- Pushes down eight sleeves that strip pipette tips, at any spacing of the row. At rest it covers an opening of 14.9 × 121.1 mm in the body's sole, which is 23 × 132 mm.
- Heights are from the sole, lengths from the row's middle.
- Sleeves: one piece each, with a 6.3 mm neck 2.1 mm long between a 7.5 mm cone below and an 8.2 mm flange above. Their centres slide out to ±49.7 mm.
- Tip carriers, 6.4 mm square, hang down above them to 4 mm. A track lies at 8 mm.
- Two steel legs drive the bar at ±57.2 mm. Each is 2 mm thick and 3.6 mm wide, ends at 0.3 mm, and has a 1.9 mm cross hole at 2.8 mm for a 1.8 × 8 mm tapping screw.
- Load: 5 N a sleeve, 40 N in all. Bending may use up 0.7 mm of stroke.
- 4,000 a year; wiped with 70% ethanol.

The sleeves must slide yet be pushed together, so a 2 mm plate has one long slot, 6.5 mm wide, for their necks. A 7.7 mm hole at its middle lets each cone through; the sleeve then slides to its place.

A slotted plate driven only at its ends would be far too limp, with a second moment of about 7 mm⁴. Two walls, 7.6 mm high and about 1.7 mm thick, raise this to some 390 mm⁴. Even with all 40 N at mid-span the bar would bend 40 × 114.4³ / (48 × 6,000 × 390) = 0.53 mm, within the 0.7 mm allowed. The walls stand 10.8 mm apart, clear of flanges and carriers, and stop 0.4 mm below the track.

At each end a post has a pocket for a leg. The leg's foot presses on the pocket's floor, so the cross screw only lifts the bar.

The plate, 18 × 122.6 mm, overlaps the opening along all four sides. Its corner radius is 3 mm, which covers the opening's square corners by 0.3 mm; a radius of 4 mm would leave them bare by 0.07 mm. Glass-filled nylon gives the stiffness, and moulding forms everything but the two cross holes, which are drilled.

The part in CadQuery (millimetres):

```python
"""Ejector bar. X runs across and Y along the row; the body's sole is at Z = 16."""

import math

import cadquery as cq

CHANNELS = 8
PITCH = 14.2
ROW = [((CHANNELS - 1) / 2 - i) * PITCH for i in range(CHANNELS)]
DRAFT = 0.7
SOLE = 16
SMALL_PILOT = 1.4
PLAY = 0.2
SLEEVE_NECK = 6.3
SLEEVE_CONE = 7.5
SLEEVE_FLANGE = 8.2
PLATE_T, PLATE_W, PLATE_L, BAR_W, BAR_H = 2, 18, 122.6, 14.4, 7.6
LEG_Y, LEG_W, LEG_FOOT, YOKE_T, PIN_Z, POST_W = 57.2, 3.6, SOLE + 0.3, 2, 18.8, 8


def pocket(y, z, width, length, draft):
    """A rectangular pocket with sharp corners that widens upwards from z."""
    grow = 2 * BAR_H * math.tan(math.radians(draft))
    return (
        cq.Workplane("XY", origin=(0, y, z))
        .rect(width, length)
        .workplane(offset=BAR_H)
        .rect(width + grow, length + grow)
        .loft(ruled=True)
    )


drilled = True

end = ROW[0] + SLEEVE_FLANGE / 2 + 0.3
bar = (
    cq.Workplane("XY", origin=(0, 0, SOLE - PLATE_T))
    .rect(PLATE_W, PLATE_L)
    .extrude(PLATE_T)
    .edges("|Z")
    .fillet(3)  # covers the square corners of the sole's opening
    .faces("<Z")
    .edges()
    .fillet(0.9)
)
sole = cq.Workplane("XY", origin=(0, 0, SOLE))

# stiffening walls, and a post for each steel leg
for size in ((BAR_W, 2 * end + 2.6), (POST_W, 2 * LEG_Y + LEG_W + 2.6)):
    bar = bar.union(sole.rect(*size).extrude(BAR_H, taper=DRAFT))
bar = bar.cut(pocket(0, SOLE, BAR_W - 3.6, 2 * end, DRAFT))
for y in (LEG_Y, -LEG_Y):
    bar = bar.cut(pocket(y, LEG_FOOT, YOKE_T + 0.15, LEG_W + 0.4, 0.6))

neck = SLEEVE_NECK + PLAY
bar = bar.cut(sole.slot2D(2 * ROW[0] + 0.4 + neck, neck, 90).extrude(-PLATE_T))
bar = bar.cut(sole.circle(SLEEVE_CONE / 2 + 0.1).extrude(-PLATE_T))  # the sleeves go in here

if drilled:
    bar = bar.cut(
        cq.Workplane("YZ")
        .pushPoints([(s * LEG_Y, PIN_Z) for s in (1, -1)])
        .circle(SMALL_PILOT / 2)
        .extrude(POST_W / 2, both=True)
    )

result = bar
```
